A steel pump barrel needs a sleeve in each of its nine cylinders, for nitrided steel pistons to slide in. The seat in the barrel is 19.00 mm in diameter and 47.5 deep from the mouth, and ends at a shoulder with a 17.5 mm opening. The sleeve goes in from the mouth and must stay put without other fixing. Pistons measure 16.97 mm and want 0.03 mm of play once everything is assembled. Each presses sideways with 1.8 kN while it slides 22 mm, up to 2,600 times a minute, in mineral oil at 250 bar with peaks of 315. That oil can also creep behind the sleeve's inner end. With nine to a pump, 54,000 are needed a year.

Hard steel under side load wants a strong bronze to run on, so the sleeve is CuAl10, turned and bored from tube in one chucking so that bore and outside stay true to each other.

It fills the seat's full 47.5 mm and rests on the shoulder. The outside is 19.035 mm, a press fit of 0.035. Pressing it in closes the bore by about 0.03, so the bore is honed to 17.03 and ends at 17.00, which gives the piston its play. That leaves a wall of 1 mm.

Oil behind the end pushes with 57 mm² × 31.5 MPa = 1.8 kN. I estimate that the loosest fit holds about 4 kN, to be proved by a push-out test. The end that enters first tapers by 0.3 mm a side over 1.2 mm, so it starts straight. A small chamfer at the mouth leads the piston in.

CAD program (OpenSCAD, mm):

```openscad
// Cylinder liner.

$fn = 96;

PISTON_D = 17;
LINER_D = 19;
LINER_L = 47.5;
LINER_LEAD = [0.3, 1.2];
// on the diameter: pressed in, the honed bore closes to PISTON_D
LINER_FIT = 0.035;
LINER_CLOSES = 0.03;

LINER_R = (LINER_D + LINER_FIT) / 2;
LINER_BORE_R = (PISTON_D + LINER_CLOSES) / 2;
LINER = [
    [LINER_R - LINER_LEAD[0], LINER_L],
    [LINER_R, LINER_L - LINER_LEAD[1]],
    [LINER_R, 0]
];

// A solid of revolution about z, from [radius, z] corners.
module turned(outline) {
    rotate_extrude()
        polygon(outline);
}

turned(concat(LINER, [
    [LINER_BORE_R + 0.2, 0],
    [LINER_BORE_R, 0.4],
    [LINER_BORE_R, LINER_L]
]));
```
